Each rotor of a toy quadcopter needs one piece that holds its shaft's bearings and its motor in true mesh, which makes 400,000 a year. From the rotor's axis and the shells' seam: two 3 x 6 x 2.5 mm bearings lie between a gear hub at -1.15 mm and a propeller stem at 27.6 mm; the motor, 12 mm across with flats 10 mm apart and 24.2 mm long, stands shaft down 16.4 mm inboard with its foot at 0.5 mm and a 5.8 mm pinion below; the shells clamp between -1 and 0.5 mm at 1.7 mm screws at (17.5, 0) and (-15, ±11), with 1.7 mm pegs at (-19.5, ±8). Thrust reaches 1.35 N and rotor torque 20 mN m, and the can may run 65 to 105 K above air of up to 35 °C.

Heat and the 16.4 mm centre distance decide this part. I mould it in 30% glass-filled nylon, which keeps its shape near a hot can far better than ABS. The hottest case still has to be tested.

A 1.5 mm plate fills the clamped gap. One peg enters a round hole and the other a slot, so small pitch errors do not strain it. The mast has a 5.96 mm seat at each end, which puts the bearings 26 mm apart, and a narrower bore between them forms their shoulders.

The motor's foot fills its seat all round, which sets the mesh. Six ribs, 0.1 mm tight across the can, keep it upright. Above a band 3.5 mm high the sleeve is open on both flats to let air reach the can.

Two windowed braces tie mast to sleeve, and a gusset runs out to the outer screw. Two slides open the braces; the rest draws vertically.

The model, in build123d:

```python
"""Carrier."""

import math
from functools import cache
from build123d import *

DRAFT = 1
CORE_DRAFT = 0.6
LEAD_IN = 0.3
CLEAR_D = 1.9
BOSS_SPLIT = -1  # top of the lower shell's bosses, on which the plate lies
POD_SCREWS = ((17.5, 0), (-15, 11), (-15, -11))  # from the rotor's axis
CARRIER_PEGS, PEG_D, PEG_SLOT_L = ((-19.5, 8), (-19.5, -8)), 1.8, 2.2  # one in a hole and one in a slot
RIB_T = 1
MODULE, PINION_TEETH, GEAR_TEETH = 0.4, 12, 70
MOTOR_X = -MODULE * (PINION_TEETH + GEAR_TEETH) / 2
MOTOR_D = 12
MOTOR_FLATS = 10
BEARING = (3, 6, 2.5)
BEARING_GRIP = 0.04
PLATE_T, PLATE_HUB_D, PLATE_ARM_W, PLATE_EAR_D = 1.5, 12, 4.6, 5.2
PLATE_PLAN = ((0, 4.6), (-9, 5.2), (-13.5, 9.4), (-16, 12), (-21.4, 9.8), (-23.2, 5), (-23.7, 2))
MOTOR_Z = BOSS_SPLIT + PLATE_T
BEARING_Z = (BOSS_SPLIT, 25)
MAST_D, MAST_BORE, MAST_TOP = 8.2, 4.7, 27.2
FLUTE_ANGLE, FLUTE_H, FLUTE_TOP = 50, 0.6, 24.2  # three ribs up the mast
SLEEVE_TOP, SLEEVE_WALL = 19, 1.4
SLEEVE_BAND, SLEEVE_GAP, PINION_HOLE_D = 4, 9.6, 6.4  # above the band the can's flats stand open to the downwash
CRUSH_RIB, CRUSH, CRUSH_ANGLE, CRUSH_TOP = 0.6, 0.1, 28, 13
BRACE = ((-2.1, 0), (-2.6, 27), (-3.9, 28.8), (-4.9, 28.8), (-11.4, 19), (-11.4, 0))
BRACE_WINDOW = ((-4.4, 6), (-4.4, 23.4), (-5.4, 23.4), (-8.8, 18.2), (-8.8, 6))
BRACE_Y = 3.3
GUSSET = ((4, 0), (15.2, 0), (15.2, 2), (4, 10))  # from the mast to the outer screw


def slope(degrees):
    return math.tan(math.radians(degrees))


def both_sides(half):
    """A whole outline from its half on the +Y side."""
    return [*half, *((x, -y) for x, y in reversed(half) if y)]


def level(z):
    return Plane.XY.offset(z)


class Round(BasePartObject):
    """A boss or core pin along Z: d across at tip, and wider toward root by its draft."""

    def __init__(self, d, tip, root, draft=0, mode=Mode.ADD):
        base = Plane((0, 0, tip), x_dir=(1, 0, 0), z_dir=(0, 0, root - tip))
        length = abs(root - tip)
        solid = Solid.make_cone(d / 2, d / 2 + length * slope(draft), length, base) if draft else Solid.make_cylinder(d / 2, length, base)
        super().__init__(Part([solid]), mode=mode)


class Block(BasePartObject):
    """A rib or pocket along Z: length by width at tip, and larger toward root by its draft."""

    def __init__(self, length, width, tip, root, draft=0, mode=Mode.ADD):
        grown = 2 * abs(root - tip) * slope(draft)
        ends = [Wire.make_rect(length, width, level(tip)), Wire.make_rect(length + grown, width + grown, level(root))]
        super().__init__(Part([Solid.make_loft(ends, ruled=True)]), mode=mode)


def across(outline, half=40):
    """An outline in the XZ plane, drawn out to both sides."""
    with BuildPart() as prism:
        with BuildSketch(Plane.XZ):
            Polygon(*outline, align=None)
        extrude(amount=half, both=True)
    return prism.part


def motor_section(grow=0):
    with BuildSketch() as section:
        Circle(MOTOR_D / 2 + grow)
        Rectangle(2 * MOTOR_D, MOTOR_FLATS + 2 * grow, mode=Mode.INTERSECT)
    return section.sketch


@cache
def make_carrier():
    middle = (BEARING_Z[0] + BEARING[2] + BEARING_Z[1]) / 2
    with BuildPart() as braces:
        with GridLocations(0, 2 * BRACE_Y, 1, 2):
            Block(2 * MOTOR_D, RIB_T, BRACE[2][1], 0, CORE_DRAFT)
        add(across(BRACE), mode=Mode.INTERSECT)
        add(across(BRACE_WINDOW), mode=Mode.SUBTRACT)
    with BuildPart() as gusset:
        Block(2 * POD_SCREWS[0][0], RIB_T, GUSSET[3][1], 0, DRAFT)
        add(across(GUSSET), mode=Mode.INTERSECT)
    with BuildPart() as carrier:
        with BuildSketch(level(BOSS_SPLIT)):
            Circle(PLATE_HUB_D / 2)
            with Locations((POD_SCREWS[0][0] / 2, 0)):
                SlotCenterToCenter(POD_SCREWS[0][0], PLATE_ARM_W)
            Polygon(*both_sides(PLATE_PLAN), align=None)
            with Locations(*POD_SCREWS[1:]):
                Circle(PLATE_EAR_D / 2)
            with Locations(*POD_SCREWS):
                Circle(CLEAR_D / 2, mode=Mode.SUBTRACT)
            with Locations(CARRIER_PEGS[0]):
                Circle(PEG_D / 2, mode=Mode.SUBTRACT)
            with Locations(CARRIER_PEGS[1]):
                SlotOverall(PEG_SLOT_L, PEG_D, rotation=90, mode=Mode.SUBTRACT)
        extrude(amount=PLATE_T)
        Round(MAST_D, MAST_TOP, MOTOR_Z, DRAFT)
        with PolarLocations(MAST_D / 2, 3, -FLUTE_ANGLE, 3 * FLUTE_ANGLE):
            Block(FLUTE_H * 2, RIB_T, FLUTE_TOP, MOTOR_Z, CORE_DRAFT)
        add(braces.part)
        add(gusset.part)
        with BuildSketch(level(MOTOR_Z)):
            with Locations((MOTOR_X, 0)):
                add(motor_section(SLEEVE_WALL))
        extrude(amount=SLEEVE_TOP - MOTOR_Z, taper=DRAFT)
        with BuildSketch(level(MOTOR_Z)):  # the can's foot fills the seat all round, which sets the mesh
            with Locations((MOTOR_X, 0)):
                add(motor_section())
        extrude(amount=SLEEVE_TOP, taper=-DRAFT, mode=Mode.SUBTRACT)
        with Locations((MOTOR_X, 0)):
            for angle in (-CRUSH_ANGLE, 0, CRUSH_ANGLE):  # straight ribs that grip it and keep it upright
                with PolarLocations((MOTOR_D - CRUSH + CRUSH_RIB) / 2, 2, angle):
                    Block(CRUSH_RIB, CRUSH_RIB, CRUSH_TOP, MOTOR_Z)
            Block(SLEEVE_GAP, 2 * MOTOR_D, SLEEVE_BAND, SLEEVE_TOP + 1, CORE_DRAFT, Mode.SUBTRACT)
            Round(PINION_HOLE_D, MOTOR_Z, BOSS_SPLIT, mode=Mode.SUBTRACT)
        for z, end in zip(BEARING_Z, (BOSS_SPLIT, MAST_TOP)):
            Round(BEARING[1] - BEARING_GRIP, z, z + BEARING[2], mode=Mode.SUBTRACT)
            Round(MAST_BORE, middle, end, DRAFT, Mode.SUBTRACT)
            Round(BEARING[1] - BEARING_GRIP, end + math.copysign(LEAD_IN, middle - end), end, 45, Mode.SUBTRACT)
    return carrier.part


result = make_carrier()
```
